- Holds the root of a drone's arm between two decks, and lets the arm be drawn out for transport without opening the decks.
- Datum: the arm's axis, x outward, zero at the middle of the decks' slots.
- Arm: a carbon tube, 24.95 mm outside, that slides in from +x.
- Decks: 1.5 mm thick, inner faces 15 mm above and below the axis, each with a round-ended slot 42.4 × 9.4 mm, long side across the arm.
- Bolts: M4, through both decks, at x = −10 and −20, y = ±17.
- The tube has a 3.2 mm hole at x = −15, facing −y; a screw there must set the motor upright.
- Load: a gust brings 51 N m of bending, so 1.6 kN along the arm at each deck, in opposite directions.
- Outdoors; 12 a year.

One part has to grip the tube and pass a couple of 1.6 kN into two thin decks. I make it a single block of 6061-T6, milled and bored, 32 mm long, 44 wide and 30 high, so that it fills the gap.

The seat is bored to 25.05 mm, which gives the tube 0.1 mm to slide. A 1 mm slit runs from the bore to one side only. The bolts on that side draw it shut, so the same four bolts hold the block and clamp the tube. At 3 kN each and a friction of 0.2 they hold 2.4 kN at each deck.

A tenon of 42 × 9 mm on top and bottom, as high as the deck is thick, places the block and backs up the friction. The M3 thread for the index screw goes through the unslit side, midway between two bolts, with 1.25 mm of metal to each. Edges at the tenons and the bore's mouth are chamfered 0.5 mm for easy entry. Bare aluminium corrodes against carbon in the wet, and the arm would seize in its seat, so the block is anodised; the 25.05 mm hold after that.

The part in build123d (millimetres):

```python
"""Root clamp. One block from deck to deck, with a tenon in each; four bolts through both decks hold it and draw its slit shut.

Here z = 0 is the lower deck's inner face, 15 mm below the arm's axis; x and y are as in the brief."""

from build123d import *

M3 = 3
M4_CLEAR = 4.5
LEAD_IN = 0.5
DECK_T = 1.5
DECK_GAP = 30
TUBE_D = 25
CLAMP_W = 44
CLAMP_T = 14
CLAMP_SCREWS = 34
ROOT_L, ROOT_BOLT_X, INDEX_X = 32, (-10, -20), -15  # the root clamp reaches inward from the rim
ROOT_SEAT_D = TUBE_D + 0.05  # the tube slides through it until the bolts are tight
TENON_L = 42
TENON_W = 9
SLIT = 1
LOW = (Align.CENTER, Align.CENTER, Align.MIN)
HIGH = (Align.CENTER, Align.CENTER, Align.MAX)
CUT = Mode.SUBTRACT
ROOT_BOLTS = [(x, side * CLAMP_SCREWS / 2) for x in ROOT_BOLT_X for side in (1, -1)]

with BuildPart() as clamp:
    with Locations(((CLAMP_T - ROOT_L) / 2, 0)):
        Box(ROOT_L, CLAMP_W, DECK_GAP, align=LOW)
    with BuildSketch(Plane.XY.offset(-DECK_T)):
        SlotOverall(TENON_L, TENON_W, rotation=90)
    extrude(amount=DECK_GAP + 2 * DECK_T)
    levels = clamp.edges().group_by(Axis.Z)
    chamfer(levels[0] + levels[-1], LEAD_IN)
    with Locations(Location((CLAMP_T / 2, 0, DECK_GAP / 2), (0, 90, 0))):
        CounterSinkHole(ROOT_SEAT_D / 2, ROOT_SEAT_D / 2 + LEAD_IN, ROOT_L, 90)
    with Locations((0, CLAMP_W / 2, DECK_GAP / 2)):
        Box(2 * ROOT_L, CLAMP_W, SLIT, mode=CUT)
    with Locations(*ROOT_BOLTS):
        Hole(M4_CLEAR / 2, DECK_GAP)
    with Locations(Location((INDEX_X, 0, DECK_GAP / 2), (-90, 0, 0))):
        Cylinder(M3 / 2, CLAMP_W, align=HIGH, mode=CUT)  # a screw enters the tube's wall here, and keeps the motor upright

result = clamp.part
```
